- Job: holds the servo that turns a desktop robot arm, the posts of its main bearing, and its circuit board.
- Datum: the servo's shaft axis; y runs toward the servo's tail.
- Servo, on top: M2.5 threads at (±15, 14) and (±15, −3). Its raised back stands 3.25 mm below its seat. That back is 22 mm wide, round about the axis and square-ended at y = 32.
- Eight M3 posts below, on a 147 mm circle from 22.5°.
- Six M3 posts above, on a 127 mm circle from 0°.
- Five M3 board posts below, at (27, −27), (−48, ±18) and (±18, 50).
- Servo leads with 10 × 4 mm plugs pass up near (−15, −43).
- A stop button below reaches out to x = −76 and must stay in reach.
- Servo torque 2.5 N m; tipping moment 6 N m.
- 250 a year, used indoors.

Most of this plate is a hole pattern, so CNC routing from sheet suits it, with the screw holes drilled in the same clamping. The cutter is 3 mm at most, for the 1.5 mm corners of the servo's opening. Laser cutting is ruled out: ABS melts and chars under the beam, and its fumes contain hydrogen cyanide. ABS of 5 mm is enough: 2.5 N m on four screws, each 17.2 mm from their centre, is 36 N a screw, or 2.9 MPa on the hole's wall.

The thickness also swallows the servo's 3.25 mm raised back. Its opening follows that outline with 0.4 mm of play, so the servo sits flat on its tabs and the screws locate it.

The outline is an octagon, 145 mm across flats, with its corners at the lower posts. There the holes keep 2.9 mm of wall, and the flat at 72.5 mm lets the stop button stand out.

The lead hole is 13 mm, because a 10 × 4 mm plug measures 10.8 mm over its diagonal. Nineteen 3.4 mm holes take the M3 screws of the posts, and four of 2.7 mm the servo's.

The model, in build123d:

```python
"""Middle plate."""

import math
from types import SimpleNamespace as Sizes
from build123d import *

PLATE = 5
CORNER = 1
CLEAR = {2: 2.2, 2.5: 2.7, 3: 3.4}
MEDIUM = Sizes(width=35.6, head=12, tail=38.6, half=17.75, tab=14.5, nose_r=9, side=(15, 14), ear=(15, -3), end=(8.5, 35.8),
               boss=(22, 32), horn_d=22, horn=20.5, horn_t=3.5, circle=16, screw=2, bearing=(8, 12, 2.5))
BOSS_PLAY = 0.4
MIDDLE_AF = 145
LOWER_R = 73.5
OUTER_R = 63.5
LEAD_HOLE, LEAD_HOLE_D = (-15, -43), 13  # passes a bus plug
BOARD_HOLES = [(27, 27), (-48, 18), (-48, -18), (-18, -50), (18, -50)]


def ring(radius, count, start=0, step=None):
    angles = [math.radians(start + k * (step or 360 / count)) for k in range(count)]
    return [(radius * math.cos(a), radius * math.sin(a)) for a in angles]


def pair(x, y):
    return [(-x, y), (x, y)]


def flank_holes(servo):
    return pair(*servo.side) + pair(*servo.ear)


LOWER_POSTS = ring(LOWER_R, 8, 22.5)
OUTER_SCREWS = ring(OUTER_R, 6)
BOARD_POSTS = [(x, -y) for x, y in BOARD_HOLES]


def boss_outline(width, end):
    """The raised face of a servo: round about the shaft, square at the tail."""
    with BuildSketch() as outline:
        Circle(width / 2)
        Rectangle(width, end, align=(Align.CENTER, Align.MIN))
        fillet(outline.vertices().group_by(Axis.Y)[-1], 1.5 * CORNER)
    return outline.sketch


width, end = MEDIUM.boss
with BuildPart() as plate:
    with BuildSketch() as outline:
        RegularPolygon(MIDDLE_AF / 2, 8, major_radius=False, rotation=22.5)
        fillet(outline.vertices(), 2 * CORNER)
        add(boss_outline(width + 2 * BOSS_PLAY, end + BOSS_PLAY), mode=Mode.SUBTRACT)  # takes the yaw servo's back
        with Locations(LEAD_HOLE):
            Circle(LEAD_HOLE_D / 2, mode=Mode.SUBTRACT)
    extrude(amount=PLATE)
    with Locations(*LOWER_POSTS, *OUTER_SCREWS, *BOARD_POSTS):
        Hole(CLEAR[3] / 2)
    with Locations(*flank_holes(MEDIUM)):
        Hole(CLEAR[2.5] / 2)

result = plate.part
```
